A refrigeration ball valve is assembled through one open end of its brass body. This part closes that end, holds the second seat and takes the pipe stub. We need 50,000 a year.

Distances are from the ball's centre, outward along the pipe:
- The body has an M27 x 1 internal thread from 6.5 to its end face at 16.8 mm, where it is 30.5 mm across. The seam must be permanently gas-tight.
- The PTFE seat is 22.9 mm across, from 7.3 to 11.3 mm. Its back must lie within 0.02 mm of true from the body's end face, because this sets the squeeze on the ball.
- The copper stub, 15.88 mm outside, starts at 13 mm. Its joint is permanent too.
- The passage is 13 mm.

Test pressure is 67.5 bar, which pushes the part outward with 3.9 kN.

Everything here is round, so it is turned, in brass CW617N like the body it is welded to. The seat's position matters most: thread, shoulder and 23 mm pocket are cut in one chucking, and the pocket's floor is measured from the shoulder.

A 1.6 mm relief behind the thread lets the shoulder close flat on the body. The thread runs on to 7.3 mm from the ball's centre, and the 3.9 kN goes through it as well as the weld. The rim is 30.5 mm across, flush with the body, and 2.5 mm wide, which gives the weld bead metal on both sides of the seam and a collet something to grip while the sleeve is screwed home.

Behind the rim the sleeve drops to 26 mm. The stub's socket is 16 mm, for a 0.06 mm braze gap, and 7.7 mm deep: 1360 N at test over about 380 mm² is under 4 MPa.

CAD program (CadQuery, mm):

```python
"""End sleeve. x runs along the pipe from the ball's centre; the sleeve lies on its negative side, so outward is -x."""

import cadquery as cq

CHAMFER = 0.4
BORE = 13  # through ball, body and sleeve
BRAZE_D, STUB_START = 16, 13  # the stub's socket: its bore, and its floor's distance from the ball's centre
POCKET_D = 23
SEAT_FACE = 7.3
SEAT_BACK = 11.3
SEAM = -16.8
SLEEVE_THREAD = 27
SLEEVE_D, SLEEVE_END = 26, -20.7
RELIEF_D, RELIEF_W = 25.4, 1.6
BEAD_W = 5
LAND_D = 30.5  # turned clean on body and sleeve under the bead
SLEEVE_RIM = SEAM - BEAD_W / 2

nose, root, lead = -SEAT_FACE, SEAM + RELIEF_W, (SLEEVE_THREAD - RELIEF_D) / 2
section = [
    (SEAM, LAND_D / 2),
    (SLEEVE_RIM, LAND_D / 2),
    (SLEEVE_RIM, SLEEVE_D / 2),
    (SLEEVE_END + CHAMFER, SLEEVE_D / 2),
    (SLEEVE_END, SLEEVE_D / 2 - CHAMFER),
    (SLEEVE_END, BRAZE_D / 2),
    (-STUB_START, BRAZE_D / 2),
    (-STUB_START, BORE / 2),
    (-SEAT_BACK, BORE / 2),
    (-SEAT_BACK, POCKET_D / 2),
    (nose - CHAMFER, POCKET_D / 2),
    (nose, POCKET_D / 2 + CHAMFER),
    (nose, RELIEF_D / 2),
    (nose - lead, SLEEVE_THREAD / 2),
    (root, SLEEVE_THREAD / 2),
    (root, RELIEF_D / 2),
    (SEAM, RELIEF_D / 2),
]
sleeve = cq.Workplane("XY").polyline(section).close().revolve(360, (0, 0, 0), (1, 0, 0))

result = sleeve
```
